Two belt motors hang through windows in a robot's lower arm. The same part holds each of them, lets its belt be tensioned and carries its heat into the casting.

Datum: motor axis, on the casting's face; x is the tensioning direction.

- Casting: two raised lands, 60 × 18 mm, centred at y = ±43, with M5 threads at (±17, ±43). The window between them is 66 mm square, with an extra bay 16 mm wide out to y = 43 on one side.
- Motor: 60 mm square, hanging below, pilot Ø50 × 2.5, four Ø5.5 holes on Ø70 at 45°.
- Belt: its edge passes 17.5 mm above the face. Peak pull is about 225 N.
- Tensioning: ±2 mm.
- One motor also needs an M5 air fitting, which hangs in the bay with its tube from below and blows up through the plate into the belt's space.

800 a year.

This plate is a heat path as much as a bracket. I make it 8 mm thick in 6061, which conducts about three times as well as mild steel, and run it right over both lands, where thermal paste fills the joint.

The outline is laser-cut, 66 × 104 mm, narrowing to 54 mm at the ends. The Ø50.4 hole fits the motor's pilot loosely enough for a laser cut. Four slots, 6 mm wide, give the ±2 mm along x.

The motor's screws come up from its own flange into four M5 threads in the plate, so no heads stand under the belt. The plate's own screws reach about 14 mm above the casting, below the belt's edge at 17.5.

A fifth M5 thread at (0, 37) takes the air fitting. Every plate has it, so the two are interchangeable.

The model, in build123d:

```python
"""Arm motor plate."""

import math
from collections import namedtuple
from build123d import *

Holes = namedtuple("Holes", "spots out d depth kind pitch", defaults=("drill", 0))  # kind: drill, flat, ream or tap
Motor = namedtuple("Motor", "side pilot pcd screw angles shaft shaft_length flange stator brake length")
Z = Vector(0, 0, 1)
CENTRE = [(0, 0)]


def polar(r, angle, centre=(0, 0)):
    return centre[0] + r * math.cos(math.radians(angle)), centre[1] + r * math.sin(math.radians(angle))


def corners(x, y):
    return [(x, y), (-x, y), (-x, -y), (x, -y)]


def mirrored(*points):
    return [*points, *((x, -y, *rest) for x, y, *rest in points[::-1])]


def point(frame, x=0, y=0, z=0):
    return (frame * Pos(x, y, z)).position


def way(frame, direction=Z):
    return point(frame, *direction) - frame.position


def holes(frame, spots, *sizes):
    """A hole pattern on a face; the frame's z points out of the metal."""
    return Holes([point(frame, *spot) for spot in spots], way(frame), *sizes)


POINT_ANGLE = 140
LASER_PLAY = 0.4  # of a belt motor's pilot in its laser-cut plate
PITCH = {3: 0.5, 4: 0.7, 5: 0.8, 6: 1, 8: 1.25}
SERVO_400 = Motor(side=60, pilot=50, pcd=70, screw=5, angles=(45, 135, 225, 315), shaft=14, shaft_length=30, flange=7, stator=66, brake=94, length=118)


def motor_spots(motor, centre=(0, 0)):
    return [polar(motor.pcd / 2, angle, centre) for angle in motor.angles]


SLOT = 4  # belt adjustment
ARM_PLATE = mirrored((-33, 33, 4), (-27, 52, 4), (27, 52, 4), (33, 33, 4))
ARM_PLATE_SLOTS = corners(17, 43)
ARM_PLATE_THICK = 8
ARM_PLATE_SLOT = 6
BAY_NOZZLE_AT = (0, 37)  # the air fitting hangs below and blows up through the plate to the belt
ARM_PLATE_HOLES = holes(Pos(0, 0, ARM_PLATE_THICK), [*motor_spots(SERVO_400), BAY_NOZZLE_AT], 5, ARM_PLATE_THICK + 2, "tap")


def outline(points):
    """A polygon through (x, y) or (x, y, corner radius)."""
    area = sum(a[0] * b[1] - b[0] * a[1] for a, b in zip(points, [*points[1:], points[0]]))
    with BuildSketch(mode=Mode.PRIVATE) as sketch:
        Polygon(*[p[:2] for p in points][:: 1 if area > 0 else -1], align=None)
        for x, y, radius in (p for p in points if len(p) > 2):
            fillet(sketch.vertices().sort_by_distance((x, y, 0))[0], radius)
    return sketch.sketch


def spun(points):
    with BuildPart(mode=Mode.PRIVATE) as solid:
        revolve(Plane.XZ * outline(points), Axis.Z)
    return solid.part


def tap_drill(pattern):
    return round(pattern.d - (pattern.pitch or PITCH[pattern.d]), 1)


def tap_drill_depth(pattern):
    return pattern.depth + 2 * (pattern.pitch or PITCH[pattern.d])


def ream_drill(pattern):
    return round(pattern.d - (0.2 if pattern.d < 13 else 0.5), 1)


def drill(*patterns):
    cutters = []
    for pattern in patterns:
        r, depth = pattern.d / 2, pattern.depth
        section = [(0, 0), (r, 0), (r, -depth)]
        if pattern.kind in ("tap", "ream"):
            r, deeper = (tap_drill(pattern) / 2, tap_drill_depth(pattern)) if pattern.kind == "tap" else (ream_drill(pattern) / 2, depth + 1)
            section += [(r, -depth), (r, -deeper)]
        tip = 0 if pattern.kind == "flat" else r / math.tan(math.radians(POINT_ANGLE / 2))
        cutter = spun([*section, (0, section[-1][1] - tip)])
        cutters += [Plane(spot, z_dir=pattern.out) * cutter for spot in pattern.spots]
    add(cutters, mode=Mode.SUBTRACT)


def plate(shape, thickness, *bores, slots=None, drilled=()):
    """A flat piece. bores: (diameter, spots); slots: (width, spots), along x."""
    with BuildPart() as piece:
        with BuildSketch():
            add(shape)
            for d, spots in bores:
                with Locations(*spots):
                    Circle(d / 2, mode=Mode.SUBTRACT)
            if slots:
                with Locations(*slots[1]):
                    SlotCenterToCenter(SLOT, slots[0], mode=Mode.SUBTRACT)
        extrude(amount=thickness)
        if drilled:
            drill(*drilled)
    return piece.part


result = plate(outline(ARM_PLATE), ARM_PLATE_THICK, (SERVO_400.pilot + LASER_PLAY, CENTRE), slots=(ARM_PLATE_SLOT, ARM_PLATE_SLOTS), drilled=[ARM_PLATE_HOLES])
```
